- The part keeps the two ball bearings of a trolley wheel apart on a fixed axle, so that a screw can clamp their inner rings without loading the balls.
- Datum: the wheel's middle plane. The bearings' inner faces lie 10 mm to each side.
- Bearings: 6003, inner ring 17 mm bore and about 22.8 mm outside; the outer ring turns.
- Axle: 17 mm seat, running right through.
- Load: clamping force up to 10 kN along the axle. The part stands still.
- Indoors, occasional damp floors.
- 1,200 a year.

Length is what counts here. If the tube were shorter than the 20 mm between the bearings, the screw would pull the inner rings together and squeeze the balls. So both ends are faced to 20 mm after parting.

The outside is 22 mm, just less than the inner ring, so nothing rubs on the turning side. The bore is 17.25 mm: it slides over the 17 mm axle, yet stays nearly central. That leaves a ring of 146 mm², and 10 kN presses it with 68 MPa.

A plain turned ring suits free-cutting steel, drilled and parted from bar. Zinc plating is enough against damp.

CAD program (build123d, mm):

```python
"""Wheel spacer."""

from build123d import *

WHEEL_W = 40
AXLE_D = 22
WHEEL_BEARING = (17, 35, 10)  # 6003
SPACER_BORE = 17.25
Z = (0, 0, 1)
ORIGIN = (0, 0, 0)


def outline(points):
    """A face through corners (u, v) or (u, v, radius)."""
    with BuildSketch(mode=Mode.PRIVATE) as sketch:
        flat = [p[:2] for p in points]
        turn = sum(a[0] * b[1] - a[1] * b[0] for a, b in zip(flat, flat[1:] + flat[:1]))
        Polygon(*(flat if turn > 0 else flat[::-1]), align=None)
        for u, v, r in (p for p in points if len(p) > 2 and p[2]):
            fillet(sketch.vertices().sort_by_distance((u, v, 0))[0], r)
    return sketch.sketch


def turned(points, mode=Mode.ADD, at=ORIGIN):
    """Revolves corners (radius, z) about the upright axis through at."""
    revolve(Pos(at) * (Plane.XZ * outline(points)), Axis(at, Z), mode=mode)


def ring(bore, d, z0, z1, mode=Mode.ADD):
    turned([(bore / 2, z0), (d / 2, z0), (d / 2, z1), (bore / 2, z1)], mode)


half = WHEEL_W / 2 - WHEEL_BEARING[2]
with BuildPart() as p:
    ring(SPACER_BORE, AXLE_D, -half, half)

result = p.part
```
